Please design the front plate that joins a mini slide's rod to its table and offers a mounting face for grippers. Datum: rod axis, and the plane of the table's end, x forward.

The table's end is 30.4 mm wide and reaches from 17 to 29 mm above the axis. A pocket 25.2 mm wide, open below and toward the plate, takes up its lowest 6 mm. It has M2.5 threads at y ±10, z 25.5, and 2 mm dowels at y ±6.4, z 26, standing out 3 mm. The rod, 17.9 mm across, ends at x = 0.9. A 9 mm spherical washer on it has its flat at x = 1.5, and an M4 x 10 screw draws plate and rod together. The rod may lie 0.2 mm off its place.

Grippers use M4 screws on a 20 mm square about the axis, 7 mm centring sleeves, and 4 mm pins at z ±10. A grease nozzle must reach y 0, z 17. The user's base plate lies 16 mm below the axis.

Loads: 60 N along the rod, 101 N downward. 3,000 a year.

All the holes run one way, so the plate is milled from 6061-T6 flat bar in two set-ups, one for each face, and anodised.

Screw heads and sleeves set the thickness. Behind, the grippers' screws have counterbores 4.4 mm deep; in front, the sleeves' seats take 1.6 mm. In 8 mm that leaves 2 mm under each head. Under the rod's screw 2.3 mm remains.

The rod enters a 21.4 mm recess, 1.5 mm deep, and its screw a 4.5 mm hole, so it can settle 0.25 mm off centre before it is tightened.

Two M2.5 screws clamp the plate to the table, and the dowels carry the downward load: 101 N / (2 × 3.14 mm²) = 16 MPa. Their holes are 2.03 mm, so the plate slips on by hand.

It ends 15 mm below the axis, 1 mm clear of the base plate. A 2 mm hole lets the grease nozzle through.

The part in FreeCAD (millimetres):

```python
"""Yoke."""

import math
import FreeCAD as App
import Part
from FreeCAD import Vector

EDGE, MOUTH = 0.3, 0.2                      # lead-in of shafts and bores, and of small holes
POINT = 140                                 # angle of the drills
CLEAR = {2: 2.2, 2.5: 2.9, 3: 3.4, 4: 4.5}                          # clearance holes
BODY = 32
AXIS_Z = BODY / 2
SEAT_DEPTH = 1.2
GREASE_Z = 2.2
YOKE_T = 8
YOKE_BOTTOM = -15
GRID, GRID_M = 20, 4                        # hole square of table and yoke
GRID_BORE_D, GRID_BORE_H = 8, 4.4
SLEEVE_D, SLEEVE_H = 7, 1.6                 # H7, for 7 mm centring sleeves
LOCATOR_D, LOCATOR_H = 4, 4                 # H8, for ISO 2338 pins
ROD_RECESS_D, ROD_RECESS_H = 21.4, 1.5
ROD_SCREW_M = 4
ROD_HEAD_H = 4.2
YOKE_SCREW_M = 2.5
YOKE_HEAD_D = 5
YOKE_HEAD_H = 3
YOKE_SCREW_Z = 8.5
DOWEL_SLIP_D = 2.03
DOWEL_Y, DOWEL_Z, DOWEL_HOLE = 6.4, 9, 3.6
GREASE_D = 2
TABLE_Z = 33
TABLE_W = 30.4
TABLE_H = 12
SHOULDER_Z, SHOULDER_R = 6, 16              # the sides curve in above this height
PAD_H = 0.3
DECK_H = TABLE_H - PAD_H
BLOCK_Z = BODY - SEAT_DEPTH
YOKE_SCREWS = [(s * GRID / 2, YOKE_SCREW_Z) for s in (-1, 1)]
DOWELS = [(s * DOWEL_Y, DOWEL_Z) for s in (-1, 1)]
TABLE_OVER_AXIS = TABLE_Z - AXIS_Z
YOKE_GRID = [(i * GRID / 2, j * GRID / 2) for i, j in ((-1, -1), (1, -1), (1, 1), (-1, 1))]
YOKE_LOCATORS = [(0, s * GRID / 2) for s in (-1, 1)]
GREASE_AT = (0, BLOCK_Z + GREASE_Z - AXIS_Z)


def across(x):
    """The plane square to the rod at x, looking forward; its own x and y are y and z."""
    return facing(Vector(x, 0, 0), Vector(1, 0, 0), Vector(0, 1, 0))


def drill(plane, spots, d, depth, mouth=0.0, point=0):
    """Holes into the face that the plane lies in, with a chamfered mouth and a drill's point of that angle."""
    r = d / 2
    tip = r / math.tan(math.radians(point / 2)) if point else 0
    rim = [(r, -mouth), (r + mouth, 0)] if mouth else [(r, 0)]
    section = [(0, 0), (0, -depth - tip), (r, -depth), *rim, (0, 0)]
    profile = Part.Face(Part.makePolygon([Vector(x, 0, z) for x, z in section]))
    tool = profile.revolve(Vector(0, 0, 0), Vector(0, 0, 1), 360)
    return [tool.transformed((plane * App.Placement(Vector(u, v, 0), App.Rotation())).toMatrix())
            for u, v in spots]


def facing(origin, normal, x_dir):
    """A face to drill from: origin, outward normal and the direction of its own x."""
    return App.Placement(origin, App.Rotation(x_dir, normal.cross(x_dir), normal, "ZXY"))


def rear_face(x):
    """Looking at the rear of a piece: its own x and y are -y and z."""
    return facing(Vector(x, 0, 0), Vector(-1, 0, 0), Vector(0, -1, 0))


def shoulder_y(z):
    """Half the width of table and yoke at a height over the table's underside."""
    return TABLE_W / 2 - SHOULDER_R + math.sqrt(SHOULDER_R**2 - (z - SHOULDER_Z) ** 2)


def shouldered(bottom, top, rise=0.0):
    """The outline that table and yoke share: upright sides that curve in toward the top."""
    half = TABLE_W / 2
    middle = SHOULDER_Z + SHOULDER_R * math.sin(math.asin((top - SHOULDER_Z) / SHOULDER_R) / 2)

    def at(y, z):
        return Vector(0, y, rise + z)

    return Part.Face(Part.Wire([
        Part.LineSegment(at(-half, bottom), at(half, bottom)).toShape(),
        Part.LineSegment(at(half, bottom), at(half, SHOULDER_Z)).toShape(),
        Part.Arc(at(half, SHOULDER_Z), at(shoulder_y(middle), middle), at(shoulder_y(top), top)).toShape(),
        Part.LineSegment(at(shoulder_y(top), top), at(-shoulder_y(top), top)).toShape(),
        Part.Arc(at(-shoulder_y(top), top), at(-shoulder_y(middle), middle), at(-half, SHOULDER_Z)).toShape(),
        Part.LineSegment(at(-half, SHOULDER_Z), at(-half, bottom)).toShape(),
    ]))


def over_axis(spots):
    """Places on the table's end, measured from the rod axis."""
    return [(y, z + TABLE_OVER_AXIS) for y, z in spots]


inner, outer = rear_face(0), across(YOKE_T)
yoke = shouldered(YOKE_BOTTOM - TABLE_OVER_AXIS, DECK_H, TABLE_OVER_AXIS).extrude(Vector(YOKE_T, 0, 0))
# The rod's end, with room to centre itself
yoke = yoke.cut(drill(inner, [(0, 0)], ROD_RECESS_D, ROD_RECESS_H, EDGE))
yoke = yoke.cut(drill(outer, [(0, 0)], CLEAR[ROD_SCREW_M], YOKE_T))
yoke = yoke.cut(drill(outer, [(0, 0)], GRID_BORE_D, ROD_HEAD_H, MOUTH))
# Mounting pattern for the payload
yoke = yoke.cut(drill(inner, YOKE_GRID, CLEAR[GRID_M], YOKE_T))
yoke = yoke.cut(drill(inner, YOKE_GRID, GRID_BORE_D, GRID_BORE_H, MOUTH))
yoke = yoke.cut(drill(outer, YOKE_GRID, SLEEVE_D, SLEEVE_H, MOUTH))
yoke = yoke.cut(drill(outer, YOKE_LOCATORS, LOCATOR_D, LOCATOR_H, MOUTH, POINT))
# Joint to the table, and the grease nozzle's way through
yoke = yoke.cut(drill(outer, over_axis(YOKE_SCREWS), CLEAR[YOKE_SCREW_M], YOKE_T))
yoke = yoke.cut(drill(outer, over_axis(YOKE_SCREWS), YOKE_HEAD_D, YOKE_HEAD_H))
yoke = yoke.cut(drill(inner, over_axis(DOWELS), DOWEL_SLIP_D, DOWEL_HOLE, MOUTH, POINT))
yoke = yoke.cut(drill(outer, [GREASE_AT], GREASE_D, YOKE_T))

result = yoke.removeSplitter()
Part.show(result)
```
